This part holds and insulates the heating coil of one furnace zone, round a steel retort of 216 mm diameter. Datum: the retort's axis and the zone's foot; +y is the rear; mm.

- Room: z 10 to 165, between two end rings; a lining of 311 bore outside, with a slot 89 wide at the rear, open at the top, for leads and thermocouples.
- Coil: one wire in 28 upright spirals, 14 outside, on radius 133, z 14.5 to 160.5 at the centre of its 1.8 mm wire. The first stands at 80.3° from +x, the rest follow clockwise every 12.41°. Links join them at foot and top in turn, foot first. The coil must go in whole from above.
- Leads: two 5 mm rods toward +y at x ±28.6, z 160.5.
- Thermocouples: two 3 mm tips from the rear at x = 0, z 87.5 and 135.

The wire reaches 1,050 °C and must radiate freely inward. The retort may hang slightly off centre. A second zone rests on this one. Make 120 a year.

At 1,050 °C, next to live wire, the part must insulate both heat and current, so I choose ceramic fibre. It is sawn from a vacuum-formed cylinder and milled.

The bore of 250 mm leaves 17 mm round the retort, and the outside of 310 mm slides into the lining. Fourteen flutes, 20 mm wide, run from end to end. Each takes two spirals with the link at their foot, so the finished coil drops in from above. A flute opens to the bore over about 44 mm, so the spirals see the retort. The spirals' backs lie 0.1 mm from the flute's wall, for a bed of cement.

Ribs of 8 mm remain between flutes and 15 mm of wall behind them. At the top a rebate, 284 mm across and 6 mm deep, clears the upper links, and two 8 mm notches pass the leads. The empty place at the rear leaves a wide land, through which two 7 mm holes take the thermocouples. Each flute is milled half from each end, to keep the cutter short.

The model, in FreeCAD:

```python
"""Heater module. A fibre cylinder with an open flute for each two spirals and their lower link, so that the coil drops in from above as it is.
The upper links lie in a rebate over the ribs, and the lead rods in two notches. z = 0 at the zone's foot."""

import FreeCAD as App
import Part
from FreeCAD import Vector
from math import asin, cos, degrees, radians, sin

HALF = 265  # length of the thermocouple holes' cut, from the axis to well past the outside
CAVITY_D = 250
MODULE_D = 310
ZONE_H = 175
WIRE_D = 1.8
SPIRAL_D = 14
SPIRALS = 28
COIL_R = 133
SPIRAL_R = (SPIRAL_D - WIRE_D) / 2
SPIRAL_STEP = 360 / (SPIRALS + 1)  # one place at the back stays empty: the thermocouples pass there, 14 from the nearest wire
COIL_START = 90 - SPIRAL_STEP + degrees(asin(SPIRAL_R / COIL_R / cos(radians(SPIRAL_STEP))))  # the two tails lie evenly about x = 0
FLUTE_D, CEMENT_BED, REBATE_D, REBATE_DEEP, NOTCH = 20, 0.1, 284, 6, 8
MODULE_RING_T = 10
MODULE_H, MODULE_TOP = ZONE_H - 2 * MODULE_RING_T, ZONE_H - MODULE_RING_T
LEAD_X = COIL_R * cos(radians(COIL_START)) + SPIRAL_R
PROBE_TIP_HOLE = 7
PROBE_UPS = (ZONE_H / 2, 135)  # for the controller, for the limiter
Y = Vector(0, 1, 0)
Z = Vector(0, 0, 1)


def polar(radius, angle):
    return radius * cos(radians(angle)), radius * sin(radians(angle))


def slot(a, b, d, height):
    """An upright slot of width d, its ends centred on a and b."""
    along = (b - a).normalize() * (d / 2)
    side = Z.cross(along)
    outline = Part.Wire([
        Part.Arc(a + side, a - along, a - side).toShape(),
        Part.LineSegment(a - side, b - side).toShape(),
        Part.Arc(b - side, b + along, b + side).toShape(),
        Part.LineSegment(b + side, a + side).toShape(),
    ])
    return Part.Face(outline).extrude(Z * height)


FLUTE_R = COIL_R + (SPIRAL_D - FLUTE_D) / 2 + CEMENT_BED
FLUTE_PLACES = [Vector(*polar(FLUTE_R, COIL_START - k * SPIRAL_STEP), MODULE_RING_T) for k in range(SPIRALS)]
FLUTES = list(zip(FLUTE_PLACES[::2], FLUTE_PLACES[1::2]))

foot = Vector(0, 0, MODULE_RING_T)
module = Part.makeCylinder(MODULE_D / 2, MODULE_H, foot)
module = module.cut(Part.makeCylinder(CAVITY_D / 2, MODULE_H, foot))
for a, b in FLUTES:
    module = module.cut(slot(a, b, FLUTE_D, MODULE_H))
module = module.cut(Part.makeCylinder(REBATE_D / 2, REBATE_DEEP, Vector(0, 0, MODULE_TOP - REBATE_DEEP)))
for x in (LEAD_X, -LEAD_X):
    module = module.cut(Part.makeBox(NOTCH, MODULE_D, NOTCH, Vector(x - NOTCH / 2, 0, MODULE_TOP - NOTCH)))
for up in PROBE_UPS:
    module = module.cut(Part.makeCylinder(PROBE_TIP_HOLE / 2, HALF, Vector(0, 0, up), Y))

result = module.removeSplitter()
Part.show(result)
```
